Design the vessel of a slide staining jar; 50,000 a year. Sizes are in mm from the mouth's centre, heights from the bench. It holds 80 ml of alcohol, xylene or stain, to stand about 60 high around a rack displacing 33 ml. The rack's 60x57 plate seats at 89, its underside rising 0.5° to front and rear; tabs 19.6 wide reach 32. Under it hang arms 49.8 across, down to 25, and a 44.4x33.3 basket, down to 4.5. Wet racks lean in the mouth to drain. The 14 g lid shares the seat and swings back 190° on 5.3 sockets in a 19.7 wide neck, 38.5 behind at height 82; lands inside, 17.0 apart, want a light pinch. Shut, its neck ends 6 behind the hinge and 9 above it, in a corner rounded by 3. The next jar, 64.4 away, is tied by a loose link: 30° dovetails 34 high, 18.0 wide below, 14.5 on top over sharp corners, reaching to 27.05, on a 24x2 foot; a channel down the middle of each, open toward the jar, is 12.0 wide below and 8.4 on top.

Acetal stands the solvents and gives springy ears, so I mould the jar in one piece. The cavity draws off the base, the core through the mouth.

A well about 57 x 38 outside, with 1.7 walls, brings the liquid to about 61. It widens by a short shoulder in front and a long slope behind, on which the leaning rack's feet rest. The ledge lies in a recess of 61 x 58, which gives the plate 0.5 a side, and notches 20.2 wide take the tabs.

Two ears, 2.2 thick, carry 5 mm pins whose ends are 16.7 apart, so the lid's lands spread each ear by 0.15. Four fins put the feet 27 out, which steadies the empty jar with its lid laid back.

Each side has a dovetail recess, open below and narrowing from 18.5 to 14.7, so the jar lifts freely off the link. It would cut through the wall; a pad inside keeps 1.5 there.

The part in CadQuery (millimetres):

```python
"""Jar."""

from math import cos, radians, sin, tan
import cadquery as cq

WALL, DRAFT, EDGE_R, SOFT_R = 1.7, 0.5, 0.6, 0.4  # wall and draft
SLOPE = tan(radians(DRAFT))
RIM_W, RIM_D, RIM_R, RIM_WALL, RIM_LEAD, NOTCH_W = 64, 61, 4, 1.5, 18, 20.2
FOOT_H, WAIST_Z, SHOULDER_Z, RIM_Z, LEDGE_Z, JAR_H = 1, 59.5, 71, 85.5, 89, 90.5
BASE_Y, WAIST_Y, SHOULDER_Y, MOUTH_Y = 18.8, 20.3, 28.6, 29.3
WELL_W, SIDE_DRAFT, WELL_R, BASE_R = 61.4, 1.5, 2.7, 2
MOUTH_WALL, CORNER_R = 2, 2  # inside
FIN_X, FIN_T, FIN_FOOT_Y, FIN_TOP_Y, FOOT_L, FOOT_R = 25.3, 1.7, 27, 28.5, 7.3, 1
RECESS_X, RECESS_H, RECESS_FOOT_W, RECESS_TOP_W, RECESS_DEPTH = 26.9, 36.3, 18.5, 14.7, 3
STEP_W, STEP_H, RIB_FOOT_W, RIB_TOP_W, RECESS_ROOF = 25, 4, 5, 6.2, 30
DOVETAIL, PAD_T, PAD_LAP, PAD_FLANK, PAD_R = 30, 1.5, 0.5, 45, 1  # the recess's undercut and the wall behind it
EAR_T, EAR_Y, EAR_R, EAR_TIP_Z, EAR_ROOT_Y, EAR_ROOT_Z = 2.2, 44, 3, 76.8, 23, 70
STOP_W, STOP_Z, STOP_LEAN = 1.6, 74, 12
HINGE_Y, HINGE_Z, LID_OPEN = 38.5, 82, 190
PIN_D = 5
SOCKET_DEPTH = 1.6
END_PLAY = 0.1
TAB_Y = 32
NECK_W = 19.7
NECK_T = 2
NECK_BACK = 6
NECK_R = 3
NECK_Z = LEDGE_Z - HINGE_Z
SOCKET_X = NECK_W / 2 - SOCKET_DEPTH


def both_sides(shape):
    return shape.mirror("YZ", union=True)


def rounded(width, depth, radius, y=0, z=0):
    """A rounded rectangle, centred on x = 0."""
    return cq.Sketch().rect(width, depth).vertices().fillet(radius).moved(cq.Location((0, y, z)))


def pad():
    """The plain wall behind the right recess; its sloping flanks lead the rack in, drain and wipe clean."""
    foot, top, step = RECESS_FOOT_W / 2 + PAD_LAP, RECESS_TOP_W / 2 + PAD_LAP, STEP_W / 2 + PAD_LAP
    side = [(step, 0), (step, STEP_H + PAD_LAP), (foot, STEP_H + PAD_LAP + step - foot), (top, RECESS_H + PAD_T)]
    outline = side + [(-y, z) for y, z in reversed(side)]
    face = cq.Workplane("XY").polyline(outline).close()
    back = (
        cq.Workplane("XY", origin=(0, 0, RECESS_DEPTH))
        .polyline(outline)
        .close()
        .offset2D(RECESS_DEPTH * tan(radians(PAD_FLANK)), "intersection")
    )
    plane = cq.Plane((RECESS_X - PAD_T, 0, 0), (0, 1, 0), (1, 0, -SLOPE))
    solid = cq.Solid.makeLoft([face.val(), back.val()]).moved(cq.Location(plane))
    return cq.Workplane(obj=solid).faces("<X").edges("not <Z").fillet(CORNER_R)


def well(wall=0):
    """The vessel's outside, or the room inside its wall: a shoulder in front, a long slope behind."""
    rear_y = WAIST_Y + (MOUTH_Y - WAIST_Y) * (SHOULDER_Z - WAIST_Z) / (RIM_Z - WAIST_Z)
    top_wall = MOUTH_WALL if wall else 0
    rows = [(FOOT_H + wall, BASE_Y, BASE_Y, wall), (WAIST_Z + wall / 4, WAIST_Y, WAIST_Y, wall),
            (SHOULDER_Z + wall / 4, SHOULDER_Y, rear_y, (wall + top_wall) / 2), (RIM_Z, MOUTH_Y, MOUTH_Y, top_wall)]
    if wall:
        rows.append((JAR_H, MOUTH_Y + 0.1, MOUTH_Y + 0.1, top_wall))
    sections = []
    for z, front, rear, inset in rows:
        width = WELL_W - 2 * (RIM_Z - z) * tan(radians(SIDE_DRAFT))
        sections.append(rounded(width - 2 * inset, front + rear - 2 * inset, CORNER_R if wall else WELL_R,
                                (rear - front) / 2, z))
    body = cq.Workplane("XY").placeSketch(*sections).loft(ruled=True)
    if wall:
        # The edges where the pads' flanks meet the side walls
        body = body.cut(both_sides(pad()))
        body = (
            body.edges()
            .filter(lambda e: FOOT_H + wall + 0.1 < e.Center().z < WAIST_Z and e.Length() < RECESS_H)
            .filter(lambda e: all(abs(v.X) > RECESS_X - 0.3 for v in e.Vertices()))
            .fillet(PAD_R)
        )
    return body.faces("<Z").edges().fillet(EDGE_R if wall else BASE_R)


def under_seat():
    """All below the shallow V on which lid and rack cover sit, about its lowest line: the ledge follows the cover's draft."""
    return (
        cq.Workplane("YZ")
        .polyline([(0, 0), (-JAR_H, JAR_H * SLOPE), (-JAR_H, -JAR_H), (JAR_H, -JAR_H), (JAR_H, JAR_H * SLOPE)])
        .close()
        .extrude(RIM_W, both=True)
    )


def dovetail(z):
    """The x and the half width of the right recess's floor at this height."""
    return RECESS_X + z * SLOPE, (RECESS_FOOT_W + (RECESS_TOP_W - RECESS_FOOT_W) * z / RECESS_H) / 2


def dovetail_section(z):
    """The corners of the right recess at this height."""
    x, half = dovetail(z)
    mouth = half - RECESS_DEPTH * tan(radians(DOVETAIL))
    return [(x, -half), (x + RECESS_DEPTH, -mouth), (x + RECESS_DEPTH, mouth), (x, half)]


def recess():
    """The right dovetail recess for the link, with its sloping roof, its step and its middle rib."""
    floor, high = cq.Plane((RECESS_X, 0, 0), (0, 1, 0), (1, 0, -SLOPE)), RECESS_H + RECESS_DEPTH
    roof_x, rise = dovetail(RECESS_H)[0], tan(radians(RECESS_ROOF))
    inner, outer = -RECESS_DEPTH, 2 * RECESS_DEPTH
    under_roof = (
        cq.Workplane("XZ")
        .polyline([(roof_x + inner, -1), (roof_x + outer, -1),
                   (roof_x + outer, RECESS_H + outer * rise), (roof_x + inner, RECESS_H + inner * rise)])
        .close()
        .extrude(STEP_W, both=True)
    )
    step_top = STEP_W / 2 - STEP_H / tan(radians(88))
    step = (
        cq.Workplane(floor)
        .polyline([(-STEP_W / 2, 0), (STEP_W / 2, 0), (step_top, STEP_H), (-step_top, STEP_H)])
        .close()
        .extrude(RECESS_DEPTH)
    )
    rib = (
        cq.Sketch()
        .polygon([(-RIB_FOOT_W / 2, STEP_H), (RIB_FOOT_W / 2, STEP_H), (RIB_TOP_W / 2, high),
                  (-RIB_TOP_W / 2, high), (-RIB_FOOT_W / 2, STEP_H)])
        .vertices("<Y")
        .fillet(EDGE_R)
    )
    return (
        cq.Workplane("XY")
        .polyline(dovetail_section(0))
        .close()
        .workplane(offset=high)
        .polyline(dovetail_section(high))
        .close()
        .loft(ruled=True)
        .intersect(under_roof)
        .union(step)
        .cut(cq.Workplane(floor).placeSketch(rib).extrude(RECESS_DEPTH + 1))
    )


def fins():
    """The right pair of fins, which end in the feet."""
    return (
        cq.Workplane("XY", origin=(FIN_X, 0, 0))
        .rect(FIN_T, 2 * FIN_FOOT_Y)
        .workplane(offset=RIM_Z)
        .rect(FIN_T + 2 * RIM_Z * SLOPE, 2 * FIN_TOP_Y)
        .loft()
        .faces("<Z")
        .edges("<Y or >Y")
        .fillet(FOOT_R)
        .edges()
        .filter(lambda e: e.Length() > WAIST_Z)
        .fillet(SOFT_R)
        .cut(cq.Workplane("XY").box(RIM_W, 2 * (FIN_FOOT_Y - FOOT_L), 2 * FOOT_H))
    )


def half_ear(reach):
    """The right hinge ear from the hinge's height up, or down if reach is negative."""
    x0, x1, draft = NOTCH_W / 2, NOTCH_W / 2 + EAR_T, abs(reach) * SLOPE
    side = (
        cq.Sketch()
        .polygon([(EAR_ROOT_Y, EAR_ROOT_Z), (EAR_Y - 0.1, EAR_TIP_Z), (EAR_Y, HINGE_Z), (EAR_Y - 0.1, JAR_H),
                  (EAR_ROOT_Y, JAR_H), (EAR_ROOT_Y, EAR_ROOT_Z)])
        .vertices("not(<X or >X)")
        .fillet(EAR_R)
    )
    return (
        cq.Workplane("XZ")
        .polyline([(x0, HINGE_Z), (x1, HINGE_Z), (x1 - draft, HINGE_Z + reach), (x0 + draft, HINGE_Z + reach)])
        .close()
        .extrude(-(EAR_Y + 1))
        .intersect(cq.Workplane("YZ").placeSketch(side).extrude(NOTCH_W))
        .edges()
        .filter(lambda e: all(v.X > (NOTCH_W + EAR_T) / 2 for v in e.Vertices()))
        .filter(lambda e: e.Center().y > EAR_ROOT_Y + 1 and abs(e.Center().z - HINGE_Z) > 1)
        .fillet(EDGE_R)
    )


def ear():
    """The right hinge ear with its pin."""
    reach = HINGE_Z - EAR_ROOT_Z + 1
    pin = (
        cq.Workplane("YZ", origin=(SOCKET_X + END_PLAY, HINGE_Y, HINGE_Z))
        .circle(PIN_D / 2)
        .extrude(SOCKET_DEPTH + EAR_T / 2)
    )
    return (
        half_ear(-reach)
        .union(half_ear(reach), tol=0.001)
        .union(pin)
        .faces("<X")
        .edges()
        .chamfer(0.15)
    )


def lid_stop():
    """The rib inside the right ear on which the neck's rounded back rests when the lid is open."""
    turn, y, z = radians(-LID_OPEN), NECK_BACK - NECK_R, NECK_Z + NECK_T - NECK_R
    centre_y = HINGE_Y + y * cos(turn) - z * sin(turn)
    centre_z = HINGE_Z + y * sin(turn) + z * cos(turn)
    touch_y = centre_y - NECK_R * cos(radians(STOP_LEAN))
    touch_z = centre_z - NECK_R * sin(radians(STOP_LEAN))
    lean = tan(radians(STOP_LEAN))
    x0, x1, draft = NOTCH_W / 2 - STOP_W, NOTCH_W / 2 + EAR_T / 2, (RIM_Z - STOP_Z) * SLOPE
    width = (
        cq.Workplane("XZ")
        .polyline([(x0 + draft, STOP_Z), (x1 - draft, STOP_Z), (x1, RIM_Z), (x0, RIM_Z)])
        .close()
        .extrude(-EAR_Y)
    )
    return (
        cq.Workplane("YZ")
        .polyline([(EAR_ROOT_Y, STOP_Z), (touch_y + (touch_z - STOP_Z) * lean, STOP_Z),
                   (RIM_D / 2, touch_z + (touch_y - RIM_D / 2) / lean), (RIM_D / 2, RIM_Z), (EAR_ROOT_Y, RIM_Z)])
        .close()
        .extrude(NOTCH_W)
        .intersect(width)
    )


jar = (
    cq.Workplane("XY", origin=(0, 0, RIM_Z))
    .placeSketch(rounded(RIM_W, RIM_D, RIM_R))
    .extrude(JAR_H - RIM_Z, taper=DRAFT)
    .faces(">Z")
    .edges()
    .fillet(EDGE_R)
    .union(well())
    .union(both_sides(fins()))
    .union(both_sides(ear()))
    .union(both_sides(lid_stop()))
    .cut(well(WALL))
    .cut(both_sides(recess()))
)

# Each recess's middle rib has soft edges
jar = (
    jar.edges()
    .filter(lambda e: abs(e.Center().y) <= RIB_TOP_W / 2 and STEP_H - 0.1 <= e.Center().z <= RECESS_H - 1)
    .filter(lambda e: all(abs(v.X) > RECESS_X + 1 for v in e.Vertices()))
    .fillet(SOFT_R)
)

# The ledge for lid and rack cover, and the notches for their tabs, both with a lead-in
lead = (JAR_H - LEDGE_Z) * tan(radians(RIM_LEAD))
ledge_w, ledge_d, ledge_r = RIM_W - 2 * RIM_WALL, RIM_D - 2 * RIM_WALL, RIM_R - RIM_WALL
ledge = (
    cq.Workplane("XY")
    .placeSketch(
        rounded(ledge_w, ledge_d, ledge_r, z=LEDGE_Z),
        rounded(ledge_w + 2 * lead, ledge_d + 2 * lead, ledge_r + lead, z=JAR_H),
    )
    .loft()
)
notches = (
    cq.Workplane("XY", origin=(0, 0, LEDGE_Z))
    .rect(NOTCH_W, 2 * TAB_Y + 1)
    .workplane(offset=JAR_H - LEDGE_Z)
    .rect(NOTCH_W + 2 * lead, 2 * TAB_Y + 1 + 2 * lead)
    .loft()
)
jar = jar.cut(ledge.union(notches).cut(under_seat().translate((0, 0, LEDGE_Z))))

result = jar
```
